All plug-in leads of a robot track end at one panel, at the open end of its cable tray. It holds two bulkhead couplers with M25 threads (nuts 30 across flats, back shells 28 thick) and four with M16 (nuts 20, shells 20). Offsets are from the tray's middle, plus away from the track; heights are from the tray's flat underside.

The tray is 132 wide outside and begins 15 behind the panel's face. Both M25 and one M16 serve leads inside it; the other three leads arrive on the track's side, outside the tray. Screws come down through the tray at -52 and +44, and an earth lug's at -35, all 45 behind the panel's face; a second lug needs a thread outside the tray. The panel is painted, and the protective earth of the track's carriage, which bears a 400 V motor, runs through it from one lug to the other. Two robot cables cross over the panel, their undersides 60 up. People pull on the plugs. 60 a year.

Plugs are pushed and pulled by hand, so the panel is an angle in 6 mm S235, laser cut and folded, with a 70 mm foot under the tray. At 6 mm the foot also holds M6 threads of its own, so no loose nuts are needed below.

The face rises to 56, which stays 4 under the crossing cables. All couplers sit 34 up, where even an M25 nut's corners stay below the top edge.

The panel is 250 wide and runs on toward the track past the tray. The two large couplers stand at -8 and +38 and one small one at -47, in line with the tray's inside. The other three are at -101, -137 and -173, clear of its wall. Four M6 threads in the foot take the two tray screws and two earth lugs, one of them at -79, outside the tray. Paint in the lugs' threads or clamped under a lug could break the carriage's earth. So before painting, all four threads are plugged and a spot 16 across is masked on the foot's top round each lug's thread, at -79 and -35. The lug at -35 lies on the tray's floor, which is painted too: the tray's designer is asked to keep a spot 16 across bare on both its faces, round that lug's hole. Once the lugs are tight, the steel still bare round them is touched up.

The part in OpenSCAD (millimetres):

```openscad
/*
Connector panel.

Its origin is under the foot, at the outer face and in the middle of the width: 6 below the tray's underside, and 66 from the tray's middle toward the track.
x runs toward the track and y back from the face. The constants are places on the whole track, where CHAIN_Y is the tray's middle.
*/

$fn = 96;
eps = 0.01;

THIN = 2;
THICK = 6;
CHAIN_Y = 441;
TRAY_Z = 226;
EARTH_LANE = -35;  // the earth lead's offset from the tray's middle
PANEL_X = -1590;
PANEL_Y0 = 250;
PANEL_Y1 = 500;
PANEL_FOOT = 70;
PANEL_UP = 56;
PANEL_SCREW_X = -1545;
PANEL_SCREW_YS = [389, 485];
EARTH_Y = CHAIN_Y + EARTH_LANE;
SENSOR_SOCKET_YS = [268, 304, 340];
LUBRICATOR_SOCKET_Y = 394;
ENCODER_SOCKET_Y = 433;
POWER_SOCKET_Y = 479;
M23_SOCKET_YS = [POWER_SOCKET_Y, ENCODER_SOCKET_Y];
M12_SOCKET_YS = concat(SENSOR_SOCKET_YS, [LUBRICATOR_SOCKET_Y]);
PANEL_SOCKET_Z = 258;
M23 = 25;  // thread of the socket's nut
M12 = 16;
BOND_Y = 362;

ARM_Z = TRAY_Z - THIN - THICK;
PANEL_Y = (PANEL_Y0 + PANEL_Y1) / 2;

function arc(c, r, from, to, n = $fn / 4) =
    [for (i = [0 : n]) let (a = from + (to - from) * i / n) c + r * [cos(a), sin(a)]];

// The section of a folded sheet, with its heel at the origin.
module folded(leg, foot, t) {
    bend = 2 * t;  // outer radius
    polygon(concat(
        [[foot, 0], [foot, t]],
        arc([bend, bend], bend - t, 270, 180),
        [[t, leg], [0, leg]],
        arc([bend, bend], bend, 180, 270)
    ));
}

// Its heel lies along x; the leg rises along z and the foot runs along y.
module angle_bracket(width, leg, foot, t) {
    rotate([90, 0, 90])
        linear_extrude(width, center = true)
            folded(leg, foot, t);
}

// Tapped M6. Plugged for painting; the foot's top is masked 16 across round those at EARTH_Y and BOND_Y
module connector_panel_holes() {
    for (y = concat(PANEL_SCREW_YS, [EARTH_Y, BOND_Y]))
        translate([PANEL_Y - y, PANEL_SCREW_X - PANEL_X, -eps])
            cylinder(d = 6, h = THICK + 2 * eps);
}

module sockets(ys, thread) {
    for (y = ys)
        translate([PANEL_Y - y, -eps, PANEL_SOCKET_Z - ARM_Z])
            rotate([-90, 0, 0])
                cylinder(d = thread + 0.5, h = THICK + 2 * eps);
}

difference() {
    angle_bracket(PANEL_Y1 - PANEL_Y0, PANEL_UP + THICK, PANEL_FOOT, THICK);
    connector_panel_holes();
    sockets(M23_SOCKET_YS, M23);
    sockets(M12_SOCKET_YS, M12);
}
```
